Design the outer wiper for the rod of an electric actuator used among cardboard fibre and fine swarf. It must clean the rod each time it draws in.

- Rod: 20 mm, hard chromed, up to 320 mm/s, 300 mm stroke.
- Seat: a 28 mm bore, with 4 mm between a retaining ring in front and a felt ring behind.
- The retaining ring's own bore is 25.3 mm. It must not press on whatever touches the rod.
- It must not turn or creep in its seat, and dirt must not pass round its outside.
- Grease is present; 0 to 40 °C.
- It is replaced from the front, with the retaining ring out.
- Yearly need: 500.

The wiper has to flex at the rod and grip at its seat, in grease. One piece of moulded NBR does both.

The lip stands at the front face, where the dirt arrives, and is 19.3 mm across when free, so it presses on the 20 mm rod all round. A groove 2.2 mm deep in the front face separates it from the rim and leaves it about 1 mm thick, so it can follow the rod. The groove ends at 25 mm diameter, inside the retaining ring's 25.3 mm bore, so the ring bears only on the rim.

The rim is 28.5 mm across for a 28 mm seat. That squeeze holds it still and seals its outside. Behind the lip the bore opens to 21 mm, clear of the rod. The mould parts at the front face.

The model, in OpenSCAD:

```openscad
// Scraper.

$fn = 96;

SCRAPER_D = 28;
SCRAPER_T = 4;
ROD_PASS = 21;
ROD_D = 20;

SCRAPER_RIM = SCRAPER_D + 0.5;
SCRAPER_LIP = ROD_D - 0.7;
SCRAPER_SECTION = [
    [SCRAPER_RIM, 0],
    [SCRAPER_RIM, SCRAPER_T],
    [ROD_PASS, SCRAPER_T],
    [ROD_PASS, 3],
    [SCRAPER_LIP, 0.4],
    [SCRAPER_LIP, 0],
    [21.4, 0],
    [22.8, 2.2],
    [24.4, 2.2],
    [25, 0]
];

// A turned section (diameter, z).
module turned(points) {
    rotate_extrude()
        polygon([for (p = points) [p[0] / 2, p[1]]]);
}

turned(SCRAPER_SECTION);
```
